Please design the plate that finishes the top of a round robot vacuum cleaner. It is the face that customers see first.

It lies in a round recess, 294.6 mm across and 2 mm deep, with a flat floor. Only the rear half of the recess has a rim. Round the front half the bumper's upper edge takes its place, level with the rim and 151.2 mm from the centre. A knock can push the bumper 3.5 mm back and 1.5 mm aside at once, and it must not touch the plate. Measure from the recess's centre. A fixed turret, 72.1 mm in diameter, comes up 64 mm ahead. Its three screwed feet reach 44.5 mm from the turret's axis; their screw heads end 0.6 mm below the recess's floor, and the plate has to hide them. A round start key, 21.2 mm in diameter, stands 28 mm behind the centre. It tilts by 1.5° when pressed and must not rub.

The plate should end flush with the rim. It sees hands, dust and a damp cloth indoors. We need 100,000 a year.

The plate has to look good, sit flush and clear two round neighbours and the bumper. It is moulded in ABS with a polished upper face. The melt enters at the edge of the turret's hole, through a thin gate that is trimmed flush, and the turret hides the scar. A sprue on the underside could leave a sink mark on the gloss, and its stub would lift the plate off the floor. The melt joins again beyond each hole, and gloss shows such seams; the mould's polished face must be heated to about 120 °C while it fills, and cooled before the plate comes out.

It is a disc of 294 mm, which leaves 0.3 mm to the rim round the rear half. Ahead it leaves 4.2 mm to the bumper; a knock takes up 3.8 mm of that at most, so 0.4 mm is left. The plate is 1.9 mm thick and lies on 0.1 mm of tape; together they fill the recess's 2 mm, so it ends flush. A plate as thick as the recess is deep would stand 0.1 mm above the rim. The flat floor carries it, so it needs no ribs, and ribs could show as sink marks on the gloss.

The turret's hole is 73 mm, a gap of just under 0.5 mm. That covers the three feet, which reach well beyond it. The key's hole is 22 mm, which leaves 0.4 mm round the key for its tilt. A 0.4 mm chamfer breaks the outer edge.

Tape 0.1 mm thick bonds the plate down, so no screw shows. Gloss shows scratches; the plate needs a film in the box.

CAD program (FreeCAD, mm):

```python
"""Top plate. x counts from the recess's centre toward the rear, z from the ground under the robot; the recess's floor lies at z = 76.5."""

import FreeCAD as App
import Part
from FreeCAD import Vector

PLATE_R = 147
DECK = 76.5
TAPE = 0.1  # lies between the recess's floor and the plate
TOP = 78.5
LIDAR_X = -64
TURRET_R = 36
KEY_X, KEY_D = 28, 22


def disc(x, y, d, start, end):
    return Part.makeCylinder(d / 2, end - start, Vector(x, y, start))


plate = disc(0, 0, 2 * PLATE_R, DECK + TAPE, TOP)
plate = plate.makeChamfer(0.4, [e for e in plate.Edges if e.CenterOfMass.z > TOP - 0.01])
plate = plate.cut([disc(LIDAR_X, 0, 2 * TURRET_R + 1, DECK, TOP), disc(KEY_X, 0, KEY_D, DECK, TOP)])

result = plate.removeSplitter()
Part.show(result)
```
